Pitch and roll of a small flying wing are steered by a hinged surface in each trailing edge; this is the starboard one, 100 a year. It fills a notch from 173 to 433 mm outboard of the centreline. The hinge is a 2 mm carbon rod that passes station 374 at 175 mm out and sweeps back 16°; the wing is 10 mm thick there and 7 mm at the outer end. The trailing edge runs from station 410 to 474. The rod turns in a brass bush, 2.5 mm outside and 6 mm long, at the surface's inner end, and in a wing-mounted eye, 3 mm wide, at 303 mm, which enters from below. A ball joint on an M2 bolt pushes with up to 24 N at 169 mm out, station 375.5, 16 mm above the hinge. Travel is 20° each way, from −15 to +40 °C.

Sintered PA12 allows a hollow surface with a 0.8 mm skin and the horn in one piece, so no joint lies between horn and surface. It is built flat, so that the layers run along the span, and slots at both ends let the powder out.

The nose is round, 2.2 mm in radius about the hinge, and bevelled above and below to clear the wing at 20°. Inside, ribs at 238 and 368 mm carry the rod.

On a swept hinge, end float becomes play of the surface. The notch for the eye is therefore 3.25 mm wide, which leaves 0.25 mm, while both ends stand 1.5 mm clear for heat and scatter. The notch flares below to lead the eye in. The brass bush is bonded in a 2.7 mm seat at the foot of the 3 mm thick horn, where the push arrives.

CAD program (CadQuery, mm):

```python
"""Starboard elevon."""

import math
import cadquery as cq

SLIP, SLIDE = 0.2, 0.3                  # on the diameter of a sintered bore: for a spigot or a bonded tube; for a spar or pin that slides in it
HULL_R = 43
HALF_SPAN = 500
TIP_JOINT = 433
APEX, LE_SWEEP = 110, 27
TE_INNER, TE_INNER_SWEEP, TE_OUTER, TE_SWEEP, TE_BLEND = 443.5, 23.5, 366.5, 14, 12
ROOT_THICK, TIP_THICK, TE_THICK = 30, 13.5, 1
CAMBER, REFLEX, WASHOUT = 0.19, 0.8, 2                            # 2% camber, reflexed behind 80% of the chord
SKIN = 0.8
ELEVON_X = 173
ELEVON_Y = 371
HINGE_SWEEP = 16
ELEVON_GAP = 1.5
NOSE_R, NOSE_BEVEL, HINGE_SETBACK = 2.2, 42, 2.6
HINGE_ROD_D = 2
HINGE_BUSH = (2.5, 2.05, 6)                                       # bonded in a sintered seat at the elevon's inner end: outside, bore, length
HINGE_EYE_X, HINGE_EYE, ELEVON_RIBS = 303, (3, 7.6), (238, 368)   # the middle bearing's width and length
HINGE_END_PLAY = 0.25                   # the middle bearing alone holds the elevon along its swept hinge; both ends stand free
NOTCH_FLARE = (-3.4, -5)                # from and to these heights the elevon's notch opens out, to lead the bearing in
HORN_T = 3
BALL_Y = 375.5
BALL_Z = 16
SIDES = (1, -1)
Z = cq.Vector(0, 0, 1)


def sin(angle):
    return math.sin(math.radians(angle))


def cos(angle):
    return math.cos(math.radians(angle))


def tan(angle):
    return math.tan(math.radians(angle))


def rib_plane(x):
    """A side view: sketched in y and z, extruded toward the port tip."""
    return cq.Workplane("YZ").workplane(offset=x)


def pad(xs, ys, zs):
    """A rectangular pad or pocket between limits."""
    size = [abs(b - a) for a, b in (xs, ys, zs)]
    return cq.Workplane("XY").box(*size, centered=False).translate((min(xs), min(ys), min(zs)))


def leading_edge(x):
    return APEX + x * tan(LE_SWEEP)


def trailing_edge(x):
    inner, outer = TE_INNER - x * tan(TE_INNER_SWEEP), TE_OUTER + x * tan(TE_SWEEP)
    return max(inner, outer) + max(TE_BLEND - abs(inner - outer), 0) ** 2 / (4 * TE_BLEND)


def on_chord(x, share):
    return leading_edge(x) + share * (trailing_edge(x) - leading_edge(x))


def section_at(x, y):
    """Height of the mean line and half the thickness: a four-digit thickness form on a reflexed mean line, washed out toward the tip."""
    chord = trailing_edge(x) - leading_edge(x)
    s = max((y - leading_edge(x)) / chord, 0)
    thick = ROOT_THICK + (TIP_THICK - ROOT_THICK) * (x - HULL_R) / (HALF_SPAN - HULL_R)
    half = 5 * thick * (0.2969 * s ** 0.5 - 0.126 * s - 0.3516 * s ** 2 + 0.2843 * s ** 3 - 0.1036 * s ** 4) + s * TE_THICK / 2
    return chord * (s - REFLEX) * (tan(WASHOUT * x / HALF_SPAN) - CAMBER * s * (1 - s)), half


def spline(points):
    return cq.Edge.makeSpline(points, parameters=list(range(len(points))))


def aerofoil(x):
    steps = 12
    points = []
    for k in range(-steps, steps + 1):
        y = on_chord(x, 1 - cos(90 * k / steps))
        mean, half = section_at(x, y)
        points.append(cq.Vector(x, y, mean + math.copysign(half, k)))
    return cq.Wire.assembleEdges([spline(points), cq.Edge.makeLine(points[-1], points[0])])


def aerofoil_room(x):
    """The section inside the skin, which leaves the nose and the trailing edge solid."""
    front, back, steps = leading_edge(x) + 2, trailing_edge(x) - 7.5, 12
    sides = []
    for side in SIDES:
        points = []
        for k in range(steps + 1):
            y = front + (back - front) * k * (k + 3) / (steps * (steps + 3))
            here, next_on = (mean + side * half for mean, half in (section_at(x, y), section_at(x, y + 0.01)))
            points.append(cq.Vector(x, y, here - side * SKIN * math.hypot(1, (next_on - here) / 0.01 / cos(LE_SWEEP))))
        sides.append(points)
    upper, lower = sides
    return cq.Wire.assembleEdges([
        spline(upper),
        cq.Edge.makeLine(upper[-1], lower[-1]),
        spline(lower[::-1]),
        cq.Edge.makeLine(lower[0], upper[0]),
    ])


def wing_body(section=aerofoil):
    return cq.Workplane(obj=cq.Solid.makeLoft([section(x) for x in range(20, HALF_SPAN + 1, 20)]))


HINGE_WAY = cq.Vector(cos(HINGE_SWEEP), sin(HINGE_SWEEP), 0)


def on_hinge(x):
    return cq.Vector(x, ELEVON_Y + HINGE_SETBACK / cos(HINGE_SWEEP) + (x - ELEVON_X) * tan(HINGE_SWEEP), 0)


ELEVON_BUSH_X = ELEVON_X + ELEVON_GAP + 0.4


def hinge_plane(x):
    """Square to the hinge: x aft, y up."""
    return cq.Workplane(cq.Plane(on_hinge(x), Z.cross(HINGE_WAY), HINGE_WAY))


def hinge_side(x):
    """Along the hinge: x toward the port tip, y up."""
    return cq.Workplane(cq.Plane(on_hinge(x), HINGE_WAY, HINGE_WAY.cross(Z)))


def at_hinge_eye(front, back, height, width):
    return hinge_plane(HINGE_EYE_X).center((front + back) / 2, 0).box(back - front, height, width)


def elevon_nose(inset=0):
    """The elevon's section about its hinge: a round nose, bevelled above and below so that it clears the wing."""
    r = NOSE_R - inset
    touch_x, touch_y = -r * cos(NOSE_BEVEL), r * sin(NOSE_BEVEL)
    out_x, out_y = touch_x + 20 * sin(NOSE_BEVEL), touch_y + 20 * cos(NOSE_BEVEL)
    return (
        hinge_plane(ELEVON_X - 20)
        .moveTo(touch_x, -touch_y)
        .threePointArc((-r, 0), (touch_x, touch_y))
        .lineTo(out_x, out_y)
        .lineTo(70, out_y)
        .lineTo(70, -out_y)
        .lineTo(out_x, -out_y)
        .close()
        .extrude(320)
    )


def make_port_elevon():
    inner, outer = ELEVON_X + ELEVON_GAP, TIP_JOINT - ELEVON_GAP

    room = (
        elevon_nose(SKIN)
        .intersect(pad((inner + HORN_T + 1, outer - 3), (0, 600), (-50, 50)))
        .intersect(wing_body(aerofoil_room))
    )
    for x in ELEVON_RIBS:                                         # bearing ribs; the powder passes behind them
        room = room.cut(pad((x - 1.5, x + 1.5), (0, on_hinge(x).y + 7), (-20, 20)))
    room = room.cut(at_hinge_eye(-5, 6.5, 30, HINGE_EYE[0] + 6))
    room = room.cut(hinge_plane(ELEVON_BUSH_X).circle(NOSE_R + 0.1).extrude(HINGE_BUSH[2] + 1.5))

    elevon = (
        elevon_nose()
        .intersect(pad((inner, outer), (0, 600), (-50, 50)))
        .intersect(wing_body())
        .cut(room)
    )

    root = on_hinge(inner).y                                      # horn
    horn = (
        rib_plane(inner)
        .polyline([(root + 2, 2), (root + 14, 2), (BALL_Y + 2.7, BALL_Z + 1.3), (BALL_Y - 3, BALL_Z), (root + 1, 7)])
        .close()
        .extrude(HORN_T)
        .moveTo(BALL_Y, BALL_Z)
        .circle(3)
        .extrude(HORN_T)
    )
    elevon = elevon.union(horn)

    notch, (top, bottom) = HINGE_EYE[0] + HINGE_END_PLAY, NOTCH_FLARE
    elevon = elevon.cut(at_hinge_eye(-5, NOSE_R + 0.5, 30, notch))    # notch for the middle bearing
    wide = notch + 2 * (top - bottom)
    flare = (
        hinge_side(HINGE_EYE_X)
        .polyline([(-wide / 2, bottom), (wide / 2, bottom), (notch / 2, top), (-notch / 2, top)])
        .close()
        .extrude(NOSE_R + 0.5, both=True)
    )
    elevon = elevon.cut(flare)

    # rod bore, bush seat and its countersink
    rod_r, seat_r = (HINGE_ROD_D + SLIDE) / 2, (HINGE_BUSH[0] + SLIP) / 2
    bore = (
        hinge_side(ELEVON_BUSH_X)
        .polyline([
            (-1, 0),
            (-1, seat_r + 0.2),
            (0, seat_r + 0.2),
            (0.2, seat_r),
            (HINGE_BUSH[2], seat_r),
            (HINGE_BUSH[2], rod_r),
            (280, rod_r),
            (280, 0),
        ])
        .close()
        .revolve(360, (0, 0, 0), (1, 0, 0))
    )
    elevon = elevon.cut(bore)
    elevon = elevon.cut(rib_plane(inner - 1).moveTo(BALL_Y, BALL_Z).circle(1.1).extrude(HORN_T + 2))

    for x in (inner - 1, outer - 5):                              # powder holes
        hole = (
            rib_plane(x)
            .moveTo(on_hinge(x + 3).y + 8.5, 0)
            .slot2D(8, 4.1 if x < TIP_JOINT / 2 else 2.8)
            .extrude(HORN_T + 3.5)
        )
        elevon = elevon.cut(hole)
    return elevon


piece = make_port_elevon()

result = piece.mirror("YZ")
```
